Supply cables reach an outdoor meter box from above through 2 inch NPT conduit, and this fitting joins the conduit to the box's sheet roof. The roof has a 64 mm opening with a collar round it, 65.5 across outside and 2.5 high, and four M5 threads on a 66 mm square about the same centre. The roof is 129 mm deep, and the centre lies in its middle. Three cables, each about 16 mm over the insulation, pass through and must not be cut by the conduit's end. Rain runs over the joint. The fitting may add no more than 50 mm to the box's height, and 20,000 are wanted a year.

Die-cast A380 suits a shape with a flange, a barrel and a recess at this volume. The bore is cored, then bored and threaded in one chucking.

An 82 mm square flange, 4 thick, takes the four screws. The barrel tapers from 72 to 70 mm and is 32 high. The thread starts at the top and runs down to a shoulder 8 above the roof; after a 4 mm relief for the tool, 20 mm of thread remains.

The shoulder is there to keep the conduit's end away from the cables. Its throat is 50 mm, and three 16 mm cables fill 3 x 16² / 50² = 31 % of it. At 52.5 mm, the bore of the pipe itself, it would stand no further in than the pipe's end, and a cable lying against the wall would touch both; 50 mm covers the pipe's end by 1.25 mm all round. Both edges of the throat are rounded to 1.5 mm, since sharp ones would cut into the insulation themselves. The lower round is cast; the upper is turned in the same chucking as the thread, which also takes off the flash where the two cores meet.

Underneath, a recess 3.2 deep drops over the roof's 2.5 mm collar, so the flange sits flat and water has to climb the collar to get in.

The part in FreeCAD (millimetres):

```python
"""Hub."""

import math

import FreeCAD as App
import Part
from FreeCAD import Vector

HUB_OPENING = 64
HUB_BOLTS = 66
HUB_FLANGE, HUB_T, HUB_D, HUB_H, HUB_THROAT, HUB_STOP = 82, 4, 70, 32, 50, 8
HUB_THROAT_R = 1.5  # the cables bear on the throat's edges
HUB_THREAD = 60.1
HUB_RELIEF_D, HUB_RELIEF, HUB_ROOF = 60.5, 4, 3.2
CLEAR = {4: 4.5, 5: 5.5, 6: 6.6}
machined = True


def rounded_square(side, radius, z):
    c = side / 2 - radius
    corners = [(c, c), (-c, c), (-c, -c), (c, -c)]
    arcs = [
        Part.makeCircle(radius, Vector(x, y, z), Vector(0, 0, 1), 90 * i, 90 * (i + 1))
        for i, (x, y) in enumerate(corners)
    ]
    edges = []
    for i, arc in enumerate(arcs):
        following = arcs[(i + 1) % 4]
        edges += [arc, Part.makeLine(arc.Vertexes[-1].Point, following.Vertexes[0].Point)]
    return Part.Wire(edges)


deep = HUB_H - HUB_STOP
draft = HUB_T * math.tan(math.radians(2))
flange = Part.makeLoft(
    [rounded_square(HUB_FLANGE, 8, 0), rounded_square(HUB_FLANGE - 2 * draft, 8 - draft, HUB_T)],
    True,
    True,
)
hub = flange.fuse(Part.makeCone(HUB_D / 2 + 1, HUB_D / 2, HUB_H)).removeSplitter()
hub = hub.makeFillet(1, [
    e for e in hub.Edges
    if isinstance(e.Curve, Part.Circle) and e.Curve.Radius > 10 and e.CenterOfMass.z > HUB_T - 0.1
])

hub = hub.cut(Part.makeCone(HUB_OPENING / 2 + 2.5, HUB_OPENING / 2 + 1.5, HUB_ROOF))  # over the roof's collar
hub = hub.makeFillet(1, [
    e for e in hub.Edges
    if isinstance(e.Curve, Part.Circle) and abs(e.CenterOfMass.z - HUB_ROOF) < 0.1
])

hub = hub.cut(Part.makeCone(HUB_THROAT / 2 + 0.6, HUB_THROAT / 2, HUB_STOP))
for x in (-HUB_BOLTS / 2, HUB_BOLTS / 2):
    for y in (-HUB_BOLTS / 2, HUB_BOLTS / 2):
        hub = hub.cut(Part.makeCone(CLEAR[5] / 2 + 0.3, CLEAR[5] / 2, HUB_T, Vector(x, y, 0)))

stop = Vector(0, 0, HUB_STOP)
if machined:
    hub = hub.cut(Part.makeCylinder(HUB_THREAD / 2, deep, stop))
    hub = hub.cut(Part.makeCylinder(HUB_RELIEF_D / 2, HUB_RELIEF, stop))
else:
    hub = hub.cut(Part.makeCone(26.9, 27.7, deep, stop))
hub = hub.makeFillet(HUB_THROAT_R, [  # the throat's lower edge is cast round, the upper one turned
    e for e in hub.Edges
    if isinstance(e.Curve, Part.Circle) and abs(e.Curve.Radius - HUB_THROAT / 2) < 0.5
    and (machined or e.CenterOfMass.z < HUB_STOP - 0.1)
])

result = hub.removeSplitter()
Part.show(result)
```
